Inside a flooded thruster, a ring of magnets has to drive a propeller and turn on a 5 mm shaft. Design the part that joins the three. From the propeller's seat, z = 0, toward the motor:

- propeller: two M3 screws from behind, in 3.4 mm holes at 11 mm either side of the axis; a cup of 36.5 bore that reaches forward round the magnet ring; four 4 mm water holes on radius 11.5, at 60, 120, 240 and 300 degrees from the screws' line
- magnet ring: 36 outside, 33 bore, its end at z = 2.5
- thrust washer: 15 across, its back at z = 5.4
- shaft: must run true; a clip on it bears at z = 0

Peak torque is 0.64 N m and peak thrust 50 N, both ways, at up to 3,300 rpm. The propeller's water must reach the motor through this part. Salt water throughout; shaft, magnet ring and screws are stainless steel. Forty a year.

Shaft, magnets and propeller must share one axis, so this is a turned part: 6061-T6, with bore, magnet seat and flange on one centre. The propeller's screw holes alone would let it sit 0.2 mm off, so the flange is its register: at 36.4 it leaves 0.05 mm all round in the 36.5 cup. The propeller's designer is asked to bore the printed cup to 36.5 to 36.55, down to the seat and true to the blades; at the upper size the gap is 0.08 mm. A 0.4 chamfer on the flange's back edge clears the corner of the cup. The rotor is balanced with its propeller.

The bore is 4.98, a firm press on the shaft: 0.02 mm tight, it takes 1 to 2 kN under an arbor press. Torque doesn't pass through it; it goes from the magnets straight to the propeller. The magnet ring slides over a spigot of 32.92, which leaves 0.04 mm all round for adhesive, and stops on the flange, which is 2.5 thick. Up to the spigot's chamfer the bond is 2.5 long, about 260 mm². At 0.64 N m it carries 39 N, or 0.15 MPa.

Two M3 threads go right through the 5.4 mm. At 22 mm apart each screw sees 29 N. The four 4 mm holes match the propeller's and clear the thrust washer by 2 mm, so water flows on into the magnet gap. Hard anodising protects the open faces and the flange's rim in salt water; 36.4 is the rim's size with its coating. The other fits and the threads are masked, and there bare aluminium would corrode against the stainless steel, so each joint is sealed: the shaft is pressed in wet with retaining compound, the ring's adhesive fills its gap all round, and the screws take threadlocker.

CAD program (CadQuery, mm):

```python
"""Rotor plate."""

import math
import cadquery as cq

TUBE_END = 10.5
BUSH_FLANGE_T = 2.5
THRUST_T = 1
FLUSH_D, FLUSH_R, FLUSH_ANGLES = 4, 11.5, (60, 120, 240, 300)  # the propeller's own pressure drives water through the motor
END_PLAY = 0.1
GLUE_PLAY = 0.08
REGISTER_D = 36.4  # centres the propeller, whose cup has a bore of 36.5
CAN_BORE = 33
CAN_BACK = 4
ROTOR_BACK = 1.5
ROTOR_L = TUBE_END - BUSH_FLANGE_T - END_PLAY - THRUST_T - ROTOR_BACK
ROTOR_BORE = 4.98  # 0.02 tight on the shaft
PROP_SCREW_X = 11


def polar(r, angle):
    return (r * math.cos(math.radians(angle)), r * math.sin(math.radians(angle)))


FLUSH_HOLES = [polar(FLUSH_R, a) for a in FLUSH_ANGLES]

register = (
    cq.Workplane("XY")
    .circle(REGISTER_D / 2)
    .extrude(CAN_BACK - ROTOR_BACK)
    .faces("<Z")
    .edges()
    .chamfer(0.4)  # clears the corner of the cup
)

plate = (
    cq.Workplane("XY")
    .circle((CAN_BORE - GLUE_PLAY) / 2)
    .extrude(ROTOR_L)
    .faces(">Z")
    .edges()
    .chamfer(0.4)
    .union(register)
)

result = (
    plate.faces(">Z")
    .workplane(origin=(0, 0, ROTOR_L))
    .cskHole(ROTOR_BORE, ROTOR_BORE + 0.6, 90)
    .pushPoints([(-PROP_SCREW_X, 0), (PROP_SCREW_X, 0)])
    .hole(3)
    .pushPoints(FLUSH_HOLES)
    .hole(FLUSH_D)
)
```
